A robot's main axis turns slightly more than a full circle, so its end stop has to move. Design the piece that a lug on the turning column tips from one buffer to the other.

Datum is the pivot, a horizontal shoulder of 25 mm diameter that points outward from the robot's neck. Between the neck's boss and the screw's head there is 32 mm. The piece swings 25° to either side of upright. At each end a buffer 44 mm across meets its edge, 175 mm from the pivot, with the buffer's face 25 mm beside the line through the pivot.

The lug is 54 mm wide and its lower end passes 190 mm above the pivot. The column's underside is 258 mm above the pivot, and the piece goes through upright beneath it.

At full drive torque the lug pushes with 119 kN sideways. Expect oil mist and no maintenance. We build 300 robots a year, with one each.

A plain lever does this: a bar with round ends, 50 mm wide and 30 thick, with one 25 mm bore. The width follows from the buffers, 25 mm to each side of the pivot line. The thickness leaves 2 mm of play under the screw's head.

The far end's centre is 220 mm from the pivot, so the tip reaches 245 mm. Upright, it clears the column by 13 mm. Tilted, it still stands about 34 mm above the lug's lower end, so the lug cannot slip over it.

The lug touches about 198 mm out, 23 mm beyond the buffer. The force square to the tilted edge is 119 / cos 25° = 131 kN, so bending is 131,000 × 23 / (30 × 50² / 6) = 240 N/mm². Mild plate would already yield, so the lever is cut from heat-treated 42CrMo4 plate. A water jet does it, because a flame would leave the edges hard and liable to crack, just where bending pulls most. Only the pivot is drilled afterwards.

The model, in build123d:

```python
"""Trailing stop, drawn flat: the pivot is the z axis, which points outward from the neck, and +y is up when the lever stands upright."""

import math
from typing import NamedTuple
from build123d import *

HOME = Location()
CUT = Mode.SUBTRACT


class Drilling(NamedTuple):
    """Holes of one size. Each place lies where the tool enters, with -z into the metal; a spot face has its place on its floor."""
    kind: str
    places: list
    d: float
    depth: float
    through: bool = False
    pitch: float = 0
    beyond: float = 0


PITCH = {3: 0.5, 4: 0.7, 5: 0.8, 6: 1, 8: 1.25, 10: 1.5, 12: 1.75, 16: 2, 20: 2.5, 24: 3}
CORE = {3: 2.5, 4: 3.3, 5: 4.2, 6: 5, 8: 6.8, 10: 8.5, 12: 10.2, 16: 14, 20: 17.5, 24: 21}
TRAIL_LENGTH = 220
TRAIL_WIDTH = 50
TRAIL_THICK = 30
TRAIL_PIN = 25


def broken(points):
    """An outline in which each corner with a third number has a chamfer of that size."""
    out = []
    for k, (a, b, *size) in enumerate(points):
        for other in (points[k - 1], points[(k + 1) % len(points)]) if size else ():
            share = size[0] / math.dist((a, b), other[:2])
            out.append((a + (other[0] - a) * share, b + (other[1] - b) * share))
        if not size:
            out.append((a, b))
    return out


def outline(points, plane=Plane.XY):
    with BuildSketch() as sketch:
        Polygon(*broken(points), align=None)
    face = sketch.sketch.face()
    return plane * (face if face.normal_at().Z > 0 else -face)


def half_section(points):
    """The half section (radius, z) of a turned piece."""
    return outline(points, Plane.XZ)


def band(inner, outer, low, high, edge=None):
    """Half section of a plain ring, from its diameters."""
    edge = (edge,) if edge else ()
    return [(inner / 2, low, *(edge if inner else ())), (outer / 2, low, *edge), (outer / 2, high, *edge), (inner / 2, high, *(edge if inner else ()))]


def round_body(points, at=HOME):
    return at * Solid.revolve(half_section(points), 360, Axis.Z)


def drilled(places, d, depth, through=True):
    return Drilling("drill", places, d, depth, through)


def pilot_hole(hole):
    """Diameter and full depth of the drill that goes in first."""
    if hole.kind == "tap":
        return CORE[hole.d] if hole.pitch == PITCH.get(hole.d) else hole.d - hole.pitch, hole.depth + 2.5 * hole.pitch
    return (hole.d - 0.25, hole.depth + hole.beyond) if hole.kind == "ream" else (hole.d, hole.depth)


def drill(*holes):
    """Takes holes out of the piece that is being built."""
    tools = []
    for hole in holes:
        core, deep = pilot_hole(hole)
        if hole.kind == "spot face":
            shape = band(0, hole.d, 0, hole.depth)
        elif hole.through:
            shape = band(0, hole.d, -hole.depth, 0)
        else:
            step = [(hole.d / 2, -hole.depth), (core / 2, -hole.depth)] if core < hole.d else []
            shape = list(dict.fromkeys([(0, 0), (hole.d / 2, 0), *step, (core / 2, -deep), (0, -deep - core / 2 / math.tan(math.radians(59)))]))
        tool = round_body(shape)
        tools += [place * tool for place in hole.places]
    add(tools, mode=CUT)


TRAIL_BORE = drilled([Pos(0, 0, TRAIL_THICK)], TRAIL_PIN, TRAIL_THICK)

with BuildPart() as lever:
    with BuildSketch():
        with Locations((0, TRAIL_LENGTH / 2)):
            SlotCenterToCenter(TRAIL_LENGTH, TRAIL_WIDTH, rotation=90)
    extrude(amount=TRAIL_THICK)
    drill(TRAIL_BORE)

result = lever.part
```
